A mower deck is guided by two upright rods of 25 mm hardened shafting. Each stands on a 10 mm steel foot plate and is held from below by one M12 bolt, which alone shouldn't take bending. Design the support round the rod's lower end. The lift links pull sideways on the rod, which puts up to about 165 N m on its foot when the machine climbs. With the deck at its highest, the guide bush above comes down to 46 mm over the foot plate. The support is welded to the plate before coating, and the rod goes in afterwards without heat. Two a machine, 300 machines a year.

A short sleeve can hold the rod by its sides, so that the bolt only pulls it down. I cut it from S235 tube, which welds readily to the foot, and face it to length and bore it to 24.5 mm on a lathe.

Height matters most, because pressure on the rod falls with its square. At 34 mm, the peak is 6 × 165,000 / (25 × 34²) = 34 MPa, and 12 mm remain below the guide bush. With a 36 mm outside diameter the wall is 5.5 mm, and the sleeve's own bending stress at the weld is 165,000 / 3,500 mm³ = 47 MPa.

The finished bore is 25.1 mm. It is bored to that size after welding, square to the foot plate, because the weld draws the sleeve in at its lower end and can tilt it. The 0.1 mm over the rod takes retaining compound, which fills the play without heat or a press fit; the bore is masked during coating. A 0.4 mm chamfer at the top of the bore guides the rod in.

The part in build123d (millimetres):

```python
"""Rod socket."""

from build123d import *

ROD_D = 25
ROD_SOCKET_D, ROD_SOCKET_L = 36, 34  # takes the rod's bending moment off its bolt


def outline(points):
    """A polygon; a corner (x, y, r) is rounded."""
    with BuildSketch() as face:
        Polygon(*[p[:2] for p in points], align=None)
        for p in points:
            if len(p) > 2 and p[2]:
                fillet(face.vertices().sort_by_distance((*p[:2], 0))[0], p[2])
    one = face.face()
    return one if one.normal_at().Z > 0 else -one


def turned(profile):
    """A body of revolution about z from (r, z) corners."""
    with BuildPart() as body:
        revolve(Plane.XZ * outline(profile), Axis.Z)
    return body.part


def bush(bore, d, length, flange_d=0, flange_t=0):
    """A bush that hangs from z = 0, its flange above."""
    top = [(d / 2, 0), (flange_d / 2, 0), (flange_d / 2, flange_t)] if flange_d else [(d / 2, 0)]
    with BuildPart() as body:
        add(turned([(bore / 2, -length), (d / 2 - 0.4, -length), (d / 2, 0.4 - length), *top, (bore / 2 + 0.4, flange_t), (bore / 2, flange_t - 0.4)]))
    return body.part


ROD_SOCKET = (ROD_D + 0.1, ROD_SOCKET_D, ROD_SOCKET_L)

result = bush(*ROD_SOCKET)
```
